A welded steel box on a wet stone-cutting machine holds the plugs for its cables. The box has an open front. This part gives the removable cover something flat and firm to seal on.

- Mouth of the box: 249.5 mm wide and 290 mm high over the outside.
- Walls: 3.04 mm at top and bottom, 4.76 mm at the sides.
- Cover: flat 3.04 mm sheet. A rubber gasket 2 mm thick lies under it and must be squeezed by about 0.3 mm all round.
- An electrician must get both hands' tools through the opening, at least 180 x 220 mm.
- The cover comes off for service with a hand key, and nothing loose may fall inside.
- The cover is earthed through its M5 x 12 screws, which have serrated washers under their heads.
- Water jets and grit strike the front.
- One box per machine, 60 machines a year.

The bare wall edges are too narrow to seal on or to take a screw. A flat frame welded over the mouth solves both. I laser-cut it in one piece from 12.7 mm mild steel, so the sealing face has no joints.

The frame matches the box outside, 249.5 x 290 mm, and is 24 mm wide. That leaves a window of 201.5 x 242 mm with 8 mm corners, larger than the hands need.

Eight M5 threads hold the cover: one at each corner and one midway along each side. They are at most 131 mm apart, which is close enough for an even squeeze only with a gasket of soft closed-cell rubber, so it must be ordered as that. It pushes back with less than 0.05 MPa, or 1.2 kN in all. Solid rubber, at about 4 MPa, would push back with 0.6 MPa, or 14 kN in all, and bow the cover between the screws by about as much as the squeeze itself. They lie 14 mm from the outer edge, clear of the walls behind. The threads are in the frame itself, so there are no nuts to drop into the box. They are cut after welding and kept free of paint, since they earth the cover.

The frame is 12.7 mm thick so that its threads can be blind. In 4.76 mm plate they would run right through into the box, and the serrated washers don't seal, so water could pass under a screw head and along the thread to the plugs. Here it stops in the hole, and the gasket seals round the hole's mouth. The threads are 8 mm deep, in holes drilled 10.4 mm deep, and the drill's point leaves 1 mm of steel behind it. The screws reach 6.7 mm into the frame.

The model, in FreeCAD:

```python
"""Connector rim."""

import FreeCAD as App
import Part
from FreeCAD import Vector

STRIP = 4.76
HEAVY = 12.7  # the frame's plate, thick enough for blind threads
CASE_L = 240
CASE_H = 290
CASE_FACE = (CASE_L + 2 * STRIP, CASE_H)
CASE_RIM = 24
CASE_SCREW_EDGE = 14
CASE_THREAD, CASE_DRILL = (5, 8), (4.2, 10.4)  # M5 thread and its tap drill: diameter, depth
CASE_SCREWS = [(i * (CASE_FACE[0] / 2 - CASE_SCREW_EDGE), k * (CASE_H / 2 - CASE_SCREW_EDGE)) for i in (-1, 0, 1) for k in (-1, 0, 1) if i or k]


def drill(body, spots, d, depth):
    return body.cut([Part.makeCylinder(d / 2, depth, Vector(*spot), Vector(0, 0, -1)) for spot in spots])


def centred_plate(length, width):
    return Part.makeBox(length, width, HEAVY, Vector(-length / 2, -width / 2, 0))


window = centred_plate(*(side - 2 * CASE_RIM for side in CASE_FACE))
window = window.makeFillet(8, [e for e in window.Edges if e.BoundBox.ZLength > HEAVY / 2])

rim = centred_plate(*CASE_FACE).cut(window)
for d, depth in (CASE_THREAD, CASE_DRILL):  # blind, from the sealing face
    rim = drill(rim, [(x, y, HEAVY) for x, y in CASE_SCREWS], d, depth)

result = rim
Part.show(result)
```
